Design the turning arm that carries a robot hand's linear reach between racks of stored reels, whose rims begin 113.4 mm from the turn axis. With the axis as datum and y along the reach, hand side negative, these parts mount on it: a shaft flange of 44 mm diameter below, with an 18 mm spigot 3 mm high and M4 screws on a 24 mm square; a rail 216 mm long and 12 mm wide on x = 14, with M3 screws every 50 mm from y = -100 to 100; a gear rack 201 mm long, covering x = -31.5 to -22, with M3 screws on x = -27.8 at y = ±30 and ±90; M3 rubber stops at (33, ±96.5); an M3 sensor at (53.5, 88.5); and a 4 mm stop pin at (0, -32). Fully out, the rail's block stands at y = -90 and loads the arm with 19 N and 1.3 N·m. Ten a year; the arm is lifted with the robot.

Rail, rack and stops all want one flat face, so the arm is a single plate. I laser-cut it from 6.35 mm 6061-T6, drill and tap it in a jig, and anodise it.

Its ends follow a circle of 110.5 mm radius, 2.9 mm inside the stored rims. That is just enough for the rail, whose corners reach 109.8 mm. The plate runs from x = -34, 2.5 mm outside the rack, to x = 47. A small ear at the rear carries the sensor, so the whole plate needn't be wider.

The thickness serves stiffness and threads. Beyond the flange, 68 mm of plate bend under the block's load; with the hand reaching a further 117 mm, the reel sinks by about 0.2 mm.

The centre hole is 18.2 mm for the spigot. The M4 holes are tapped in the plate, so the flange is screwed on from below and no heads stand under the rail.

The model, in build123d:

```python
"""Arm plate."""

from build123d import *

THICK = 6.35
GLUE = 0.1  # play of the stop pin in its hole, for retaining compound
SPIGOT_D = 18
FLANGE_SQUARE = 24
ARM_T = THICK
ARM_R = 110.5
ARM_X = (-34, 47)
REACH = 180
REACH_RAIL_X = 14
REACH_RAIL_SCREWS = (-100, -50, 0, 50, 100)
MODULE = 0.8
PINION_TEETH = 17
PINION_X = -16
PINION_R = MODULE * PINION_TEETH / 2
GEAR_RACK_SCREWS = (-90, -30, 30, 90)
GEAR_RACK_HOLE = -5
STOP_X = 33
PIN_D = 4
FLAG_R = 32
FLAG_HOLE = PIN_D + GLUE
STOP_Y = REACH / 2 + 6.5
SENSOR_NOSE = 16
SENSOR_GAP = 2.5
ARM_SENSOR_AT = (STOP_X + PIN_D / 2 + SENSOR_GAP + SENSOR_NOSE, REACH / 2 - 1.5)


def square(side, other=None, at=(0, 0)):
    return [(at[0] + a * side / 2, at[1] + b * (other or side) / 2) for a in (-1, 1) for b in (-1, 1)]


def discs(points, d):
    with BuildSketch() as sketch:
        with Locations(*points):
            Circle(d / 2)
    return sketch.sketch


def level(z):
    return Plane.XY.offset(z)


def holes(plane, points, d, depth):
    """Round holes, from the plane into the work."""
    extrude(plane * discs(points, d), -depth, mode=Mode.SUBTRACT)


with BuildPart() as arm:
    with BuildSketch() as plan:
        with Locations((sum(ARM_X) / 2, 0)):
            Rectangle(ARM_X[1] - ARM_X[0], 3 * ARM_R)
        with Locations((0, ARM_SENSOR_AT[1] - 12)):
            Rectangle(ARM_SENSOR_AT[0] + 6, ARM_R, align=Align.MIN)
        Circle(ARM_R, mode=Mode.INTERSECT)
        fillet(plan.vertices(), 4)
    extrude(amount=ARM_T)
    top = level(ARM_T)
    holes(top, [(0, 0)], SPIGOT_D + 0.2, ARM_T)
    holes(top, square(FLANGE_SQUARE), 4, ARM_T)
    holes(top, [(0, -FLAG_R)], FLAG_HOLE, ARM_T)
    holes(top, [(REACH_RAIL_X, y) for y in REACH_RAIL_SCREWS] + [(PINION_X - PINION_R + GEAR_RACK_HOLE, y) for y in GEAR_RACK_SCREWS], 3, ARM_T)
    holes(top, [(STOP_X, -STOP_Y), (STOP_X, STOP_Y), ARM_SENSOR_AT], 3, ARM_T)

result = arm.part
```
